This plate ties two servo actuators into one block and hangs them under a second plate, on which the block is turned by hand and then locked.

Datum: pivot centre, underside; x along the block, y across.
- Actuators below: together 115 × 98 mm, with M5 threads at x ±6.5 and ±48.5, y ±28, and 4 mm dowels standing 5 mm high at x ±48.5, y ±16.
- Gearheads stick out beyond y ±49, their tops 1 mm below the datum.
- Plate above: lies flat on this one and turns 12 degrees. Its 25.94 mm pivot reaches down 10 mm.
- Two M8 locking studs come from above at (40.2, −77.2) and (−40.2, 77.2), entering 8.5 mm. They are worked often.
- Load: 200 N along x, 262 mm below the datum.
- 30 a year.

The plate above has to slide over this one, so nothing may stand proud. At 11 mm thick, the plate sinks its M5 heads 6.4 mm deep and leaves 4.6 mm of metal under them. It is milled from 6061.

Two ears reach out over the gearheads to the locking studs. The load makes 200 × 0.262 = 52 Nm, or 650 N at each stud over their 80 mm spacing. At 28 mm of overhang on a root about 54 mm wide, that is some 17 MPa. Each ear has an M12 thread for a steel M8 insert, since the studs are worked often.

The screws have 5.5 mm holes and locate nothing. Each actuator's first dowel enters a 4.05 mm hole, and its second a slot pointing at the first, so a small error in spacing can't jam them. The 26 mm pivot bore goes right through, with a lead-in on top.

The part in FreeCAD (millimetres):

```python
"""Top plate."""

import math
import FreeCAD as App
import Part
from FreeCAD import Vector


def polar(radius, angle, about=(0, 0)):
    return about[0] + radius * math.cos(math.radians(angle)), about[1] + radius * math.sin(math.radians(angle))


def corners(x, y):
    return [(x, y), (-x, y), (-x, -y), (x, -y)]


def both_sides(points):
    """The points and their mirror images about the X axis, in order round an outline."""
    return [*points, *[(x, -y) for x, y in reversed(points) if y]]


CLEAR = {2.5: 2.9, 3: 3.4, 4: 4.5, 5: 5.5, 6: 6.6, 8: 9.0, 10: 11.0}
LEAD_IN = 0.5
DRIVE_X = 27.5
BLOCK_L = 115
BLOCK_W = 98
TOP_T = 11
KNOB_RADIUS = 87
KNOB_ANGLE = -62.5
SIDE_KNOBS = [polar(KNOB_RADIUS, KNOB_ANGLE + turn) for turn in (0, 180)]
EAR_R = BLOCK_L / 2 - SIDE_KNOBS[0][0]
TOP_FLANK = 30
TOP_BLEND = 34
PIVOT_D = 26
PLATE_SCREW_X = 21
PLATE_SCREW_Y = 28
PLATE_DOWEL_Y = 16
PLATE_SCREWS = [(axis + x, y) for axis in (-DRIVE_X, DRIVE_X) for x, y in corners(PLATE_SCREW_X, PLATE_SCREW_Y)]
PLATE_GRIP = 4.6
M5_BORE_D = 10
TOP_DOWELS = both_sides([(PLATE_SCREW_X, PLATE_DOWEL_Y)])
DOWEL_DEPTH = 6
DOWEL_SLIP_D, DOWEL_SLOT_L = 4.05, 6
UP = Vector(0, 0, 1)
DOWN = Vector(0, 0, -1)


def bored(z, into, points, d, depth):
    return [Part.makeCylinder(d / 2, depth, Vector(x, y, z), into) for x, y in points]


def sunk(z, into, points, d, bore):
    return [Part.makeCone(d / 2, bore / 2, (d - bore) / 2, Vector(x, y, z), into) for x, y in points]


def seat(z, into, points, d, depth):
    """A fitting bore with its lead-in."""
    return bored(z, into, points, d, depth) + sunk(z, into, points, d + 2 * LEAD_IN, d)


def dowelled(z, into, points, d, depth=DOWEL_DEPTH):
    """A blind reamed hole, with the drill's run-out under it."""
    return seat(z, into, points, d, depth) + bored(z, into, points, d - 0.2, depth + 1)


def counterbored(thickness):
    """The plate screws' holes, which leave the locating to the dowels."""
    return (bored(thickness, DOWN, PLATE_SCREWS, CLEAR[5], thickness)
            + bored(thickness, DOWN, PLATE_SCREWS, M5_BORE_D, thickness - PLATE_GRIP))


AXIS = [(0, 0)]


def eared_outline(flank, blend):
    """The block's plan with an ear over each gearhead."""
    knob = SIDE_KNOBS[0]
    touch = polar(EAR_R, 180 + flank, knob)
    root = (touch[0] + (touch[1] + BLOCK_W / 2) * math.tan(math.radians(flank)), -BLOCK_W / 2)
    # The blend's centre lies outside the plan, between the block and the ear's flank
    hub = (root[0] - blend * math.tan(math.radians((90 - flank) / 2)), root[1] - blend)
    blend_end, blend_mid, blend_start = [
        Vector(*polar(blend, angle, hub)) for angle in (flank, (90 + flank) / 2, 90)]
    side = Vector(BLOCK_L / 2, knob[1], 0)
    touch = Vector(*touch)
    half = [
        Part.LineSegment(Vector(BLOCK_L / 2, BLOCK_W / 2, 0), side).toShape(),
        Part.Arc(side, Vector(*polar(EAR_R, 270 + flank / 2, knob)), touch).toShape(),
        Part.LineSegment(touch, blend_end).toShape(),
        Part.Arc(blend_end, blend_mid, blend_start).toShape(),
        Part.LineSegment(blend_start, Vector(-BLOCK_L / 2, -BLOCK_W / 2, 0)).toShape(),
    ]
    return Part.Face(Part.Wire(half + [edge.rotated(Vector(0, 0, 0), UP, 180) for edge in half]))


def on_plate(points):
    """Points of the actuator on the -X side, then of the one on the +X side, as they lie on the plate."""
    return [(way * (DRIVE_X + x), way * y) for way in (-1, 1) for x, y in points]


def dowel_slots(points):
    """Slots along Y, open at the underside."""
    r = DOWEL_SLIP_D / 2
    half = DOWEL_SLOT_L / 2 - r
    slots = []
    for x, y in points[1::2]:
        a, b = Vector(x + r, y - half, 0), Vector(x + r, y + half, 0)
        c, d = Vector(x - r, y + half, 0), Vector(x - r, y - half, 0)
        outline = Part.Wire([
            Part.LineSegment(a, b).toShape(),
            Part.Arc(b, Vector(x, y + half + r, 0), c).toShape(),
            Part.LineSegment(c, d).toShape(),
            Part.Arc(d, Vector(x, y - half - r, 0), a).toShape(),
        ])
        slots.append(Part.Face(outline).extrude(Vector(0, 0, DOWEL_DEPTH)))
    return slots


def dowel_seats(points):
    """Of each pair of dowels the first slips into a hole, and the second into a slot that points at it."""
    return dowelled(0, UP, points[::2], DOWEL_SLIP_D) + dowel_slots(points)


dowels = on_plate(TOP_DOWELS)

plate = eared_outline(TOP_FLANK, TOP_BLEND).extrude(Vector(0, 0, TOP_T))
plate = plate.cut(
    seat(TOP_T, DOWN, AXIS, PIVOT_D, TOP_T)
    + bored(TOP_T, DOWN, SIDE_KNOBS, 12, TOP_T)
    + counterbored(TOP_T)
    + dowel_seats(dowels)
).removeSplitter()

# The slots' lead-ins
mouths = [
    e for e in plate.Edges
    if e.BoundBox.ZMax < 0.01
    and any(e.CenterOfMass.distanceToPoint(Vector(x, y, 0)) < DOWEL_SLOT_L / 2 for x, y in dowels[1::2])
]
plate = plate.makeChamfer(LEAD_IN, mouths)

result = plate
Part.show(result)
```
